This is the turning face of a robot's wrist joint: it takes up to 12 N m from the gear and passes it to the next link, whose lip, 54 mm bore and 8 mm deep, slides over it and is held by six radial M3 screws at mid-depth. With the joint's outer face as zero and the inside positive, the output bearing's inner ring, bore 30 mm and 42.4 mm outside, starts at 6 mm, a fixed ring nut of 44.5 mm bore fills 1.5 to 6 mm, and a clamping disc inside the ring starts at 9 mm. Six M3 screws on a 17 mm circle and one 3 mm dowel between two of them go on into the disc, a 10 mm cable tube with 8 mm bore starts at −1 mm and stands on the axis, and 150 are needed a year.

Both ends must run true to the bearing, so one turned piece carries the spigot for the next link and the pilot for the ring.

The spigot is 53.93 mm, a sliding fit, with a 5 mm wall that the radial M3 screws thread into. They share 12 N m at 27 mm radius, 74 N each. Threads in a thin wall that is opened for service favour a strong alloy, so it is 7075-T6.

A 38.5 mm hub passes the ring nut with 3 mm to spare all round and bears on the inner ring. The 29.99 mm pilot enters the ring by 2.8 mm and ends 0.2 mm short of the disc. With that gap open, the six screws squeeze the ring and not the disc.

The dowel hole is reamed to 3.03 mm and held to 0.02 mm from the pilot, since both engage together. The cable tube is pressed into a 9.97 mm bore against a shoulder. Beyond it the 8 mm mouth is rounded by 1.5 mm, so the wires leave without a sharp edge.

CAD program (FreeCAD, mm):

```python
"""Small output flange."""

import FreeCAD as App
import Part
from FreeCAD import Vector
from math import cos, radians, tan

LIP = 8
LIP_WALL = 3.5
SPIGOT_WALL = 5
SLIP = 0.07
CLOSE = 0.03
LOCATE = 0.01
BEARING_Z, HUB_SEAT_Z, HUB_TOP, HUB_NIP = 6, -3, 9, 0.2  # the nip stays open, so the hub screws clamp the inner ring
GEAR_PIN = 3
CABLE_TUBE = 10
CABLE_BORE = 8
TUBE_START = -1

lip, screws = 61, 6
seat = lip - 2 * LIP_WALL
bearing = (30, 55)  # bore, outside
race = (bearing[0] + bearing[1]) / 4
hub = (17, 6, 3)  # screw circle, screws, thread
PITCH = {3: 0.5}
Z = Vector(0, 0, 1)
TO_X = App.Rotation(Vector(0, 1, 0), 90)


def revolved(wire):
    """Revolves a closed profile in the XZ plane about z."""
    return Part.Face(wire).revolve(Vector(0, 0, 0), Z, 360)


def drilled(d, depth, thread=0):
    """A hole with its mouth at the origin and z pointing out of the piece; thread is the tapped length."""
    r = d / 2
    core = (d - PITCH[d]) / 2 if thread else r
    wall = [(r, -thread), (core, -thread), (core, -depth)] if thread else [(r, -depth)]
    point = core / tan(radians(59))
    corners = [(0, 0.2), (r, 0.2), *wall, (0, -depth - point), (0, 0.2)]
    return revolved(Part.makePolygon([Vector(x, 0, z) for x, z in corners]))


def circle_of(diameter, count, z, facing=App.Rotation()):
    """Places on a screw circle, half a pitch off the x axis."""
    return [App.Placement(Vector(0, 0, 0), App.Rotation(Z, (k + 0.5) * 360 / count))
            * App.Placement(Vector(diameter / 2, 0, z), facing) for k in range(count)]


def output_flange_profile():
    """The cable tube is pressed in against a shoulder, whose rounded mouth leads the wires out."""
    spigot, pilot, bore, mouth = (seat - SLIP) / 2, (bearing[0] - LOCATE) / 2, (CABLE_TUBE - CLOSE) / 2, CABLE_BORE / 2
    inside, top = seat / 2 - SPIGOT_WALL, HUB_TOP - HUB_NIP
    rounding = 1.5
    corners = [(mouth + rounding, HUB_SEAT_Z), (inside, HUB_SEAT_Z),
               (inside, -LIP + 0.5), (inside + 0.5, -LIP), (spigot - 0.5, -LIP), (spigot, -LIP + 0.5), (spigot, 0),
               (spigot + 1.5, 0), (spigot + 1.5, 1), (race - 2, 1), (race - 2, BEARING_Z), (pilot, BEARING_Z),
               (pilot, top - 0.4), (pilot - 0.4, top), (bore + 0.3, top), (bore, top - 0.3),
               (bore, TUBE_START), (mouth, TUBE_START), (mouth, HUB_SEAT_Z + rounding)]
    points = [Vector(x, 0, z) for x, z in corners]
    inset = rounding * (1 - cos(radians(45)))
    arc = Part.Arc(points[-1], Vector(mouth + inset, 0, HUB_SEAT_Z + inset), points[0])
    return Part.Wire(Part.makePolygon(points).Edges + [arc.toShape()])


def output_flange_holes():
    (circle, count, thread), top = hub, HUB_TOP - HUB_NIP
    screw = drilled(thread + 0.3, top - HUB_SEAT_Z + 0.5)
    holes = [screw.transformed(p.toMatrix()) for p in circle_of(circle, count, top)]
    # A dowel between two screws of a circle.
    holes.append(drilled(GEAR_PIN + CLOSE, 4.5).translated(Vector(-circle / 2, 0, top)))
    tapped = drilled(3, SPIGOT_WALL + 2.5, thread=SPIGOT_WALL + 1.5)
    holes += [tapped.transformed(p.toMatrix()) for p in circle_of(seat, screws, -LIP / 2, TO_X)]
    return holes


result = revolved(output_flange_profile()).cut(output_flange_holes())
Part.show(result)
```
